A laser range finder has to spin on top of a robot at 330 rpm. Design the turning part that carries it.

Datum: the spin axis, at the lower face of the bearing. The bearing is a 6804, 20 × 32 × 7 mm; its inner ring stands still and yours is the outer ring. A fixed plate lies 1 mm below the datum. The range finder's board rests at +9, on two screws of 2.2 mm, each 20.5 mm from the axis. A power coil of 15 mm diameter hangs 2 mm below that board and must see the fixed coil beneath it. A round hood with a bore of 54.4 mm starts at +7 and turns with your part.

A motor 45 mm away drives it at 1,980 rpm through a round belt of 1.5 mm. The belt runs at +3 on a pulley of 8.5 mm pitch diameter. The torque is 3 mN m. Indoor dust. 50,000 a year.

Speed sets the pulley: 1,980/330 = 6, so the belt needs a pitch diameter of 6 × 8.5 = 51 mm. That is larger than the bearing and smaller than the hood, so pulley, bearing seat and platform can be one ABS moulding.

The platform is a 2 mm disc, 54.4 mm across, whose rim centres the hood. Its middle is open to 29 mm. The coils face each other through this opening, and the disc rests only on the bearing's outer ring.

Two rings hang below. The inner one takes the bearing with about 0.1 mm of room for glue; a press fit would load this thin bearing. The outer one has the V groove for the belt, with 1.6 mm left behind its root. Driving takes a belt force of only 3/25.5 = 0.12 N, so that is ample.

Pads under the disc give the two screws 5 mm of thread. Two jaws that part sideways form the groove.

The part in FreeCAD (millimetres):

```python
"""Lidar rotor. The spin axis is z; heights count from the floor under the robot, so the brief's datum, the bearing's lower face, lies at z = 58."""

import math
import FreeCAD as App
import Part
from FreeCAD import Vector

WALL = 2
SMALL = 2.2  # thread-forming screws
PILOT = {SMALL: 1.7}
BLEND = 1
HEAD_R = 29
LIDAR_BASE_Z, LIDAR_BELT_Z, LIDAR_DISC_Z = 55, 61, 65
LIDAR_BEARING = (20, 32, 7)                   # 6804
LIDAR_PULLEYS, LIDAR_CORD = (51, 8.5), 1.5    # diameters at the cord's middle
FINDER_SCREWS = [(20.5, 0), (-20.5, 0)]


def turned(profile):
    """Revolves (radius, z) points about the z axis."""
    points = [Vector(r, 0, z) for r, z in profile]
    face = Part.Face(Part.makePolygon(points + points[:1]))
    return face.revolve(Vector(0, 0, 0), Vector(0, 0, 1), 360)


def groove(pitch_d):
    """(radius, z) of a V groove for the round belt, from its lower lip to its upper."""
    r, z, root = pitch_d / 2, LIDAR_BELT_Z, LIDAR_CORD / 2 * math.sqrt(2)
    return [(r + 0.5, z - root - 0.5), (r - root + 0.2, z - 0.2), (r - root + 0.2, z + 0.2), (r + 0.5, z + root + 0.5)]


z0, z1, top, seat, r = LIDAR_BASE_Z + 3, LIDAR_DISC_Z, LIDAR_DISC_Z + WALL, LIDAR_BEARING[1] / 2, LIDAR_PULLEYS[0] / 2
rotor = turned([(14.5, top), (14.5, z1), (seat + 0.06, z1), (seat + 0.13, z0), (seat + 1.9, z0), (seat + 2, z1), (r - 2.5, z1), (r - 2.4, z0 + 0.4), (r + 0.5, z0 + 0.4), *groove(2 * r), (r + 0.6, z1),
                (HEAD_R - 1.8, z1), (HEAD_R - 1.8, top)])

# the two upper corners of the channel between the bearing seat and the pulley
corners = [e for e in rotor.Edges
           if isinstance(e.Curve, Part.Circle)
           and abs(e.Curve.Center.z - z1) < 1e-4
           and min(abs(e.Curve.Radius - (seat + 2)), abs(e.Curve.Radius - (r - 2.5))) < 1e-4]
rotor = rotor.makeFillet(BLEND, corners)

bosses = [Part.makeBox(6, 4.6, 3, Vector(x - 3, y - 2.3, z1 - 3)) for x, y in FINDER_SCREWS]
rotor = rotor.multiFuse(bosses).removeSplitter()

for x, y in FINDER_SCREWS:
    rotor = rotor.cut(Part.makeCylinder(PILOT[SMALL] / 2, top - (z1 - 3), Vector(x, y, z1 - 3)))

result = rotor
Part.show(result)
```
